- Takes a trolley coupling's pull straight into a cart's steel frame.
- Datum: top of the frame, on the cart's middle line; y forward from the cart's rear.
- Below: a 30 mm tube runs lengthwise up to y 220, and another runs across from y 220 to 250. Both have a 2 mm wall and R4 corners.
- Around: a 3 mm plate and a 4 mm plastic skin lie on the frame and must carry none of the pull.
- Above: a 2 mm sheet, then the coupling, with two M6 x 16 screws at y 196 and 240. Their heads seat 9 mm above the pad.
- Pull: 400 N rearward, 37 mm above the pad.
- Made 300 times a year.

If the coupling clamped plastic, its screws would loosen as the skin crept. The pad therefore stands right through plate and skin, 8 mm against their 7 mm, and the joint is metal right through.

It is laser cut from S235 and welded across both tubes, so each takes part of the pull. Its width of 20 mm stays on the 22 mm flat of the lengthwise tube. The ends are round about the screw centres, 44 mm apart, which also gives plate and skin a simple opening.

Both holes are tapped M6 right through. A 16 mm screw has 7 mm left for the thread, more than its diameter, and stops 1 mm short of the tube. The pull's moment is 400 × 37 = 14.8 N m, or about 340 N over the screws' spacing.

CAD program (FreeCAD, mm):

```python
"""Hitch pad. Welded on the frame; it stands up through deck plate and shell, so that the hitch is bolted metal to metal."""

import FreeCAD as App
import Part
from FreeCAD import Vector

UP = Vector(0, 0, 1)
PAD_T = 8
HITCH_BOLT_YS = (196, 240)
HITCH_PAD_W = 20


def holes(shape, places, d, depth):
    """Holes that go in against each place's z."""
    return shape.cut([Part.makeCylinder(d / 2, depth, place - UP * depth) for place in places])


def hitch_pad_outline(room=0):
    r = HITCH_PAD_W / 2 + room
    y0, y1 = HITCH_BOLT_YS
    pad = Part.Wire([
        Part.LineSegment(Vector(r, y0, 0), Vector(r, y1, 0)).toShape(),
        Part.Arc(Vector(r, y1, 0), Vector(0, y1 + r, 0), Vector(-r, y1, 0)).toShape(),
        Part.LineSegment(Vector(-r, y1, 0), Vector(-r, y0, 0)).toShape(),
        Part.Arc(Vector(-r, y0, 0), Vector(0, y0 - r, 0), Vector(r, y0, 0)).toShape(),
    ])
    return Part.Face(pad)


pad = hitch_pad_outline().extrude(UP * PAD_T)
pad = holes(pad, [Vector(0, y, PAD_T) for y in HITCH_BOLT_YS], 6, PAD_T)

result = pad
Part.show(result)
```
